Carries the drive of a floor robot's side brush from the gear train up to a belt pulley.

- It turns on an upright 2 mm steel pin, greased. Datum: the seat at the pin's foot, heights upward.
- One is driven by a 32 tooth gear at 16 mm centres, the other by a 16 tooth pinion at 12 mm. Both are module 0.5 and 20°, with teeth from 0.2 to at least 3.2. The same piece must serve both places.
- At 12 mm from the pin, a wheel 14 across turns between heights 5.4 and 8.4.
- The pulley's underside belongs at 9.9. It has a hexagon socket, 4.5 across flats and 3.2 deep.
- 3.5 mN m at 135 rpm. The belt slips at 9.6 mN m at most.
- Two per robot, 400,000 a year.

Both centre distances give the same answer, a pitch radius of 8 and 32 teeth, so one moulding fits both places. Acetal runs on the steel pin without a bush. At the belt's slip limit the tooth carries 9.6 / 8 = 1.2 N, so a 3 mm face is ample. The teeth are 10% taller than standard, to stay engaged when the play of the bores parts the gears.

The pulley sits high, so a hub 6.4 across rises from the gear to 9.9. It passes the neighbouring wheel with 1.8 mm to spare. Its top is the shoulder that the pulley rests on. Above that a hexagon, 4.54 across flats, presses into the socket and takes the torque. It is 3.1 high, so the shoulder seats before the socket bottoms.

The web is thinned to 1.6, near the thickness of rim and hub, so that the disc shrinks evenly. The bore is 2.2 with a lead-in at both ends.

CAD program (CadQuery, mm):

```python
"""Pulley gear. Heights count from the robot's sole: the seat at the pin's foot is at z = 17.1."""

from math import acos, cos, degrees, pi, radians, sin, sqrt, tan
import cadquery as cq

THIN = 1.6
FINE = 0.5
RUN_D = 2.2
MODULE, PRESSURE, THINNING = 0.5, 20, 0.06
ADDENDUM = 1.1  # modules: the spur teeth still overlap when the play of their bores parts them by 0.35
GEAR_TEETH = 32
GEAR_Z = 17.3
GEAR_W = 3
PULLEY_Z = 27
HEX_AF = 4.5
HEX_L = 3.2


def polar(r, angle):
    return r * cos(radians(angle)), r * sin(radians(angle))


def lean(height, angle):
    return height * tan(radians(angle))


def post(d, z0, z1, draft=FINE):
    """A round boss or cored hole of diameter d at z0, narrowing toward z1."""
    height = abs(z1 - z0)
    return cq.Workplane(
        obj=cq.Solid.makeCone(
            d / 2, d / 2 - lean(height, draft), height, cq.Vector(0, 0, z0), cq.Vector(0, 0, z1 - z0)
        )
    )


def half_tooth(teeth, r, module=MODULE):
    """Half the angle of an involute tooth at radius r."""
    pitch_r = module * teeth / 2
    involute = lambda a: tan(a) - a
    reached = acos(min(pitch_r * cos(radians(PRESSURE)) / r, 1))
    return degrees((pi * module / 2 - THINNING) / (2 * pitch_r) + involute(radians(PRESSURE)) - involute(reached))


def gear_plan(teeth, z, addendum=ADDENDUM):
    """Spur teeth, one of them on +x."""
    radii = [MODULE * (teeth / 2 + k) for k in (-addendum - 0.25, 0, addendum)]
    flank = lambda n, side: [polar(r, n * 360 / teeth + side * half_tooth(teeth, r)) for r in radii]
    plan = cq.Workplane("XY", origin=(0, 0, z)).moveTo(*flank(0, -1)[0])
    for n in range(teeth):
        root, pitch, tip = flank(n, -1)
        if n > 0:
            plan = plan.lineTo(*root)
        plan = plan.threePointArc(pitch, tip)
        root, pitch, tip = flank(n, 1)
        plan = plan.lineTo(*tip).threePointArc(pitch, root)
    return plan.close()


def bore(d, z0, z1):
    """A bore with a lead-in at both ends."""
    points = [(0, z0), (d / 2 + 0.3, z0), (d / 2, z0 + 0.3), (d / 2, z1 - 0.3), (d / 2 + 0.3, z1), (0, z1)]
    return cq.Workplane("XZ").polyline(points).close().revolve(360, (0, 0), (0, 1))


def gear_blank(hub_d, hub_top, draft):
    """A 32 tooth gear with a thin web and its hub."""
    face, rim = GEAR_Z + GEAR_W, MODULE * GEAR_TEETH / 2 - 2.1
    return (
        gear_plan(GEAR_TEETH, GEAR_Z)
        .extrude(GEAR_W)
        .cut(post(2 * rim, face, GEAR_Z + THIN, 5))
        .union(post(hub_d, GEAR_Z + THIN, hub_top, draft))
    )


top = PULLEY_Z + HEX_L - 0.1
hexagon = (
    cq.Workplane("XY", origin=(0, 0, PULLEY_Z))
    .polygon(6, 2 * (HEX_AF + 0.04) / sqrt(3))
    .extrude(top - PULLEY_Z)
)

result = gear_blank(6.4, PULLEY_Z, FINE).union(hexagon).cut(bore(RUN_D, GEAR_Z, top))
```
